A driverless truck has a flat steel bumper plate in front, 690 x 145 x 4 mm. Two rods let it give by 120 mm, and sensors stop the truck after the first 10. Struck in the middle, the plate alone would bow before the rods move. Design the stiffener behind it.

- Rods: 20 in diameter, at 295 left and right of the plate's centre, at mid-height. Each is held by an M8 screw that comes through the plate from the front. A third M8 screw, with a nut behind, sits at the centre.
- Force: up to 300 N anywhere between the rods.
- The rods' fixed guides begin 148 behind the plate's rear face, and the stiffener travels toward them by the full 120.
- 200 a year; knocks and dust.

The plate by itself would bow 300 x 590³ / (48 E I) = 8 mm in the middle, most of the 10 mm in which the sensors should trip. A stock channel, 50 x 25 x 3 in S235, brings that down to 0.4 mm. At the middle hole the stress is 44 N m / 0.90 cm³ = 49 MPa.

Its back lies on the plate and its flanges point to the rear, so the 20 mm rods stand between them and butt on the web. A depth of 25 leaves 3 mm before the guides at full travel.

It is sawn to 622, which takes in both rods with 16 beyond each axis. Three 9 mm holes at 0 and ±295 let the plate's own M8 screws clamp it, so it needs no weld and comes off with a bent plate.

The model, in CadQuery:

```python
"""Bumper rib. Along z."""

import cadquery as cq

PUSH_X = 295
RIB_HALF = 311
RIB_W = 50
RIB_H = 25
RIB_T = 3
CLEAR = {3: 3.4, 4: 4.5, 5: 5.5, 6: 6.6, 8: 9, 10: 11, 12: 13.5, 16: 17.5}


def channel(w, h, wall):
    """Its back lies on y = 0, its legs point to +y."""
    right = [(w / 2, 0), (w / 2, h), (w / 2 - wall, h), (w / 2 - wall, wall)]
    left = [(-x, y) for x, y in reversed(right)]
    return cq.Workplane("XY").polyline(right + left).close()


rib = (
    channel(RIB_W, RIB_H, RIB_T)
    .extrude(RIB_HALF, both=True)
    .copyWorkplane(cq.Workplane("XZ"))
    .pushPoints([(0, z) for z in (-PUSH_X, 0, PUSH_X)])
    .hole(CLEAR[8], RIB_T)
)

result = rib
```
